The yoke turns a robot's camera head; 400 a year. z is the pan axis, from the deck's top; front is −y; mm.

It carries the pan micro servo, which hangs output down on a fixed horn. The case is 12 wide, y −17 to 6, z 12.5 to 32.5; below it only the gear cap reaches down to z 8.5, 11.6 across about the pan axis, with a lobe 5.4 across centred at y −6. Its ears, 33 long, lie at z 16.5 to 18.5, with screws at y −19.5 and 8.5. Its lead leaves near the top. Below is a fixed round base, 20 across, rim at z 7.5. A knock of 10 N, 114 above the deck, should bear on that rim; a shim of up to 1 mm can fill the gap.

The head's cradle, 30 wide, tilts about a level axis at z 51. It is lowered in from above, with the tilt servo's 4.8 spline standing out to x 17.3. On that side the cradle's wall stops at z 58; beside the axis only the servo's cap faces the arm, at x 14. A disc horn goes on from outside, its face at x 18, its 7 mm hub inward, with M2 screws at y ±6.5. Opposite is a 4 mm shoulder screw.

A servo pocket, a collar and two arms in one piece, 400 times a year: I print it in PA12, which needs no tool and no draft.

The servo drops in cap first, so its lead stays on top and never has to be threaded through. Its ears rest at z = 16.5 mm on 1.7 mm pilot holes for tapping screws. Below, a collar 20 mm across ends at z = 8.2, 0.7 over the base's rim. The prints, the servo and its horn scatter that gap by 0.45, so a fixed shim could jam the joint. The shim is picked for each robot by feeler gauge to leave 0.2, which takes 0.5 mm at the drawn gap; a knock then lands on the rim and the joint still turns freely.

From a shelf at z = 24 the arms lean out to 31 mm apart, half a millimetre a side over the cradle. They are 2.5 mm thick. The horn's arm has a slot open at the top, 5.4 mm wide, through which the spline comes down, and a 1 mm pad that gives the M2 inserts their depth. The other arm has a 4.4 mm hole as the pivot's bearing.

The part in CadQuery (millimetres):

```python
"""Yoke. A shelf with two arms that lean back to the tilt axis. The pan servo drops into it cap first, so that its lead stays above."""

import math

import cadquery as cq

M2 = 2
M3 = 3
TAPPER_PILOT = 1.7
SERVO_HOLE_DEPTH = 5
MICRO_L = 23
MICRO_W = 12
MICRO_NOSE = 6
MICRO_CAP = 4
MICRO_EAR, MICRO_EAR_T, MICRO_EAR_L, MICRO_HOLE_PITCH = -10, 2, 33, 28
MICRO_MID = MICRO_NOSE - MICRO_L / 2
MICRO_HOLES = [(0, MICRO_MID + side * MICRO_HOLE_PITCH / 2) for side in (-1, 1)]
MICRO_SPLINE_D = 4.8
MICRO_HORN_T = 1.5
MICRO_HUB_D = 7
MICRO_HUB_TOP = 4
MICRO_HORN_PITCH = 13
TILT_Z = 51
BASE_D = 20
BASE_H = 7.5
BASE_FLOOR = 3
COLLAR_PLAY = 0.7  # between the yoke's collar and the base's rim; two prints, the servo and its horn scatter it by 0.45
PAN_CAP = BASE_FLOOR + MICRO_HORN_T + MICRO_HUB_TOP
YOKE_Z = PAN_CAP - MICRO_EAR
YOKE_IN, YOKE_WALL, YOKE_FRONT, YOKE_BACK = 15.5, 2.5, -28, 13
YOKE_OUT = YOKE_IN + YOKE_WALL
LEDGE, LEDGE_HOLE = (16, 5, 2), 2.2  # under the shelf's front: wide, long, thick
KEEL_W, SHELF_Z, SHELF_W, ARM_Z, ARM_R = 20, 24, 22, 30, 9.5
PIVOT_HOLE = 4.4
INSERT = {M2: (3, 3), M3: (4, 4)}  # heat-set inserts: hole, length
HORN_PAD = (5, 1)  # behind the tilt horn: wide, thick
CRADLE_WALL = 2
PRINT_PLAY = 0.3
ABOVE = (True, True, False)

MICRO_HORN_HOLES = [(side * MICRO_HORN_PITCH / 2, 0) for side in (-1, 1)]


def micro_window(z, height, length=MICRO_L):
    """Room for a micro servo's case, or for its ears, from z upwards."""
    return cq.Workplane("XY", origin=(0, MICRO_MID, z)).box(
        MICRO_W + 2 * PRINT_PLAY, length + 2 * PRINT_PLAY, height, centered=ABOVE
    )


def rounded_block(width, length, y, bottom, top, radius):
    """An upright block with rounded corners, centred on x = 0 and the given y."""
    return (
        cq.Workplane("XY", origin=(0, y, bottom))
        .box(width, length, top - bottom, centered=ABOVE)
        .edges("|Z")
        .fillet(radius)
    )


floor = SHELF_Z + YOKE_WALL
section = [(YOKE_IN, TILT_Z + ARM_R), (YOKE_OUT, TILT_Z + ARM_R), (YOKE_OUT, ARM_Z - 1), (SHELF_W / 2 + 1, SHELF_Z)]
half = [(SHELF_W / 2, floor), (YOKE_IN, ARM_Z), *section]
yoke = (
    cq.Workplane("XZ")
    .polyline(half + [(-x, z) for x, z in reversed(half)])
    .close()
    .extrude(-YOKE_FRONT, both=True)
)

# the arms' side view: the front edge runs up as a tangent to the round top
drop = TILT_Z - (ARM_Z + 2)
tangent = math.pi + math.atan2(drop, -YOKE_FRONT) - math.acos(ARM_R / math.hypot(YOKE_FRONT, drop))
side_view = (
    cq.Workplane("YZ")
    .moveTo(YOKE_FRONT, ARM_Z + 2)
    .lineTo(YOKE_FRONT, SHELF_Z)
    .lineTo(ARM_R, SHELF_Z)
    .lineTo(ARM_R, TILT_Z)
    .threePointArc((0, TILT_Z + ARM_R), (ARM_R * math.cos(tangent), TILT_Z + ARM_R * math.sin(tangent)))
    .close()
    .extrude(YOKE_OUT + 1, both=True)
)
yoke = yoke.intersect(side_view)

keel_l = 2 * (YOKE_BACK - MICRO_MID)
yoke = yoke.union(rounded_block(KEEL_W, keel_l, MICRO_MID, YOKE_Z, SHELF_Z, 1.5))

ledge_y = 2 * MICRO_MID - YOKE_BACK
ledge = rounded_block(LEDGE[0], 2 * LEDGE[1], ledge_y, YOKE_Z - LEDGE[2], YOKE_Z, 1).cut(
    cq.Workplane("XY", origin=(0, ledge_y - LEDGE[1] / 2, YOKE_Z - LEDGE[2]))
    .circle(LEDGE_HOLE / 2)
    .extrude(LEDGE[2])
)
yoke = yoke.union(ledge)

# a socket round the servo's gear case, and the collar under it
socket_w = MICRO_W + 2 * (PRINT_PLAY + CRADLE_WALL)
yoke = yoke.union(
    rounded_block(socket_w, keel_l, MICRO_MID, PAN_CAP + MICRO_CAP - PRINT_PLAY, YOKE_Z, 1.5)
)
yoke = yoke.union(
    cq.Workplane("XY", origin=(0, 0, BASE_H + COLLAR_PLAY))
    .circle(BASE_D / 2)
    .extrude(YOKE_Z - BASE_H - COLLAR_PLAY)
)

seat = PAN_CAP - MICRO_EAR - MICRO_EAR_T
yoke = yoke.cut(micro_window(seat, floor, MICRO_EAR_L))
yoke = yoke.cut(micro_window(PAN_CAP + MICRO_CAP - PRINT_PLAY, floor))
micro_cap = (
    cq.Workplane("XY", origin=(0, 0, PAN_CAP))
    .circle(MICRO_W / 2 - 0.2 + PRINT_PLAY)
    .extrude(MICRO_CAP, both=True)
    .union(
        cq.Workplane("XY", origin=(0, -MICRO_W / 2, PAN_CAP))
        .circle(2.7 + PRINT_PLAY)
        .extrude(MICRO_CAP, both=True)
    )
)
yoke = yoke.cut(micro_cap)
yoke = yoke.cut(
    cq.Workplane("XY", origin=(0, 0, seat))
    .pushPoints(MICRO_HOLES)
    .circle(TAPPER_PILOT / 2)
    .extrude(-SERVO_HOLE_DEPTH)
)

yoke = yoke.union(
    cq.Workplane("YZ", origin=(YOKE_IN, 0, TILT_Z))
    .slot2D(MICRO_HORN_PITCH + HORN_PAD[0], HORN_PAD[0])
    .extrude(-HORN_PAD[1])
)

# the horn's hub, and the way in for the servo's spline
horn_plane = cq.Workplane("YZ", origin=(YOKE_OUT, 0, TILT_Z))
horn_depth = YOKE_WALL + HORN_PAD[1]
yoke = yoke.cut(horn_plane.circle(MICRO_HUB_D / 2 + PRINT_PLAY).extrude(-horn_depth))
yoke = yoke.cut(
    horn_plane.center(0, (ARM_R + 1) / 2)
    .rect(MICRO_SPLINE_D + 2 * PRINT_PLAY, ARM_R + 1)
    .extrude(-horn_depth)
)
yoke = yoke.cut(horn_plane.pushPoints(MICRO_HORN_HOLES).circle(INSERT[M2][0] / 2).extrude(-horn_depth))

yoke = yoke.cut(
    cq.Workplane("YZ", origin=(-YOKE_IN, 0, TILT_Z))
    .circle(PIVOT_HOLE / 2)
    .extrude(-YOKE_WALL)
)

result = yoke
```
